A blower moves about 29 m³ of air a minute with a wheel of 250 mm diameter at 2850 rpm, and needs the curved wall that gathers the air round the wheel and leads it up to the outlet. The wall stands between two flat side plates, 150 mm apart, which reach 165 mm to the left of the wheel's axis, 205 mm to the right and 185 mm below it; the outlet flange lies 199 mm above the axis, with an opening from 20 to 195 mm to the right of it. Seen from the inlet the wheel turns anticlockwise, the air is clean and dry, and 120 blowers are built a year.

The wheel gives off air all round, so the passage outside it must widen toward the outlet. I let the gap grow by 20 mm each quarter turn: 10 mm at the tongue above the wheel, then about 30, 50 and 70 mm.

Three quarter circles of 145, 165 and 185 mm inside radius, with shifted centres, come close to a spiral and join without a kink, and the rolls need only three settings. The part is a strip of 2 mm DC01, 150 mm wide and about 1.06 m long, cut by laser, folded once at the tongue and rolled.

Both ends run straight up to the flange, and their inner faces line up with its opening at 20 and 195 mm. Air leaves through 175 x 150 mm at 0.48 / 0.026 = 18 m/s.

The side plates stand out at least 8 mm beyond the curve, which leaves room for a weld along the outside.

The part in OpenSCAD (millimetres):

```openscad
// Scroll wrapper. Three quarter circles of growing radius, from the tongue round to the outlet.

$fn = 360;

SHEET = 2;
DECK = 3;

NEAR_SEAM = 1990;
BLOWER_Z = 1780;  // the impeller's axis
SCROLL_WIDTH = 150;
SCROLL_RADII = [145, 165, 185];
SCROLL_STEP = 10;
SCROLL_THROAT = 20;
FLANGE_THICK = 8;
SCROLL_TOP = NEAR_SEAM - DECK - FLANGE_THICK - BLOWER_Z;

function arc(radius, start, end) =
    let (steps = $fn / 4)
    [for (k = [0 : steps]) let (a = start + (end - start) * k / steps) radius * [cos(a), sin(a)]];

// A quarter turn of sheet, counterclockwise from the start angle; the radius is the inside one.
module quarter(centre, radius, start) {
    translate(centre)
        polygon(concat(arc(radius + SHEET, start, start + 90), arc(radius, start + 90, start)));
}

// The tongue: a strip along x that folds up to the outlet, with an inside radius of one thickness.
module tongue(start, corner, top) {
    bend = 2 * SHEET;
    translate([start, corner[1]])
        square([corner[0] - bend - start, SHEET]);
    quarter([corner[0] - bend, corner[1] + bend], SHEET, 270);
    translate([corner[0] - SHEET, corner[1] + bend])
        square([SHEET, top - corner[1] - bend]);
}

step = SCROLL_STEP;
centres = [[-step, -step], [step, -step], [step, step]];

linear_extrude(SCROLL_WIDTH)
    union() {
        for (k = [0 : 2])
            quarter(centres[k], SCROLL_RADII[k], 90 * (k + 1));
        tongue(-step, [SCROLL_THROAT, SCROLL_RADII[0] - step], SCROLL_TOP);
        translate([SCROLL_RADII[2] + step, step])
            square([SHEET, SCROLL_TOP - step]);
    }
```
